Each slide finds its home when a metal flag on the carriage passes over an inductive switch; 1,200 flags a year.

Take the carriage's side face as x = 0, outward positive, and the screw axis as z = 0. The carriage offers two M3 threads at z = ±5, 6.2 mm deep. Its underside is at z = -20. The switch is 8 mm wide, from x = -4 to 4, with its sensing face on top at z = -35 and a range of 2 mm. We want a 0.8 mm gap, set by feeler gauge to take up tolerances. The beam's side is at x = -4.

On its way the flag passes a connector panel, so nothing, screw heads included (1.65 mm high), may stand out beyond x = 5.5. The flag must be magnetic, or the switch loses part of its range.

The flag has to hang 34 mm down the carriage's side and then offer the switch as much steel as possible within a narrow gap. A plain strip would cover less than half of the switch's width.

So it gets a toe. I start from bright flat, 1/2 × 1/4 inch, and mill it down to 3.35 mm, except for the lowest 3 mm. There the full 6.35 mm stays, from x = -3 to 3.35. It covers most of the switch and passes the beam with 1 mm to spare. With the screw heads the flag stands out 5.0 mm, inside the limit.

The two screw holes are upright slots, 3.2 mm wide and 5.2 mm long, which let the flag move 1 mm up or down to set the gap.

Free-cutting steel 11SMnPb30 mills quickly and is magnetic. Zinc plating keeps rust off.

The part in build123d (millimetres):

```python
"""Home flag. x = 0 bears on the carriage's side, z = 0 is level with the screw axis."""

from build123d import *

AXIS_H = 49                                         # screw axis
BEAM_H = 20
FLAG_HOLES = 10
SWITCH_W = 8
FLAG_W, FLAG_T, FLAG_TOE, FLAG_TOP = 12.7, 3.35, 3, 10       # from 1/2 x 1/4 inch flat
FLAG_GAP, FLAG_SLOT, FLAG_SET = 0.8, 3.2, 2         # the slots let the gap be set by feeler gauge, 1 each way
FLAG_DROP = AXIS_H - (BEAM_H + SWITCH_W) / 2 - FLAG_GAP

with BuildPart() as part:
    with BuildSketch(Plane.XZ), Locations((0, -FLAG_DROP)):
        Rectangle(FLAG_T, FLAG_DROP + FLAG_TOP, align=Align.MIN)
        Rectangle(FLAG_TOE, FLAG_TOE, align=(Align.MAX, Align.MIN))
    extrude(amount=FLAG_W / 2, both=True)
    with BuildSketch(Plane.YZ), GridLocations(0, FLAG_HOLES, 1, 2):
        SlotCenterToCenter(FLAG_SET, FLAG_SLOT, rotation=90)
    extrude(amount=FLAG_T, mode=Mode.SUBTRACT)

result = part.part
```
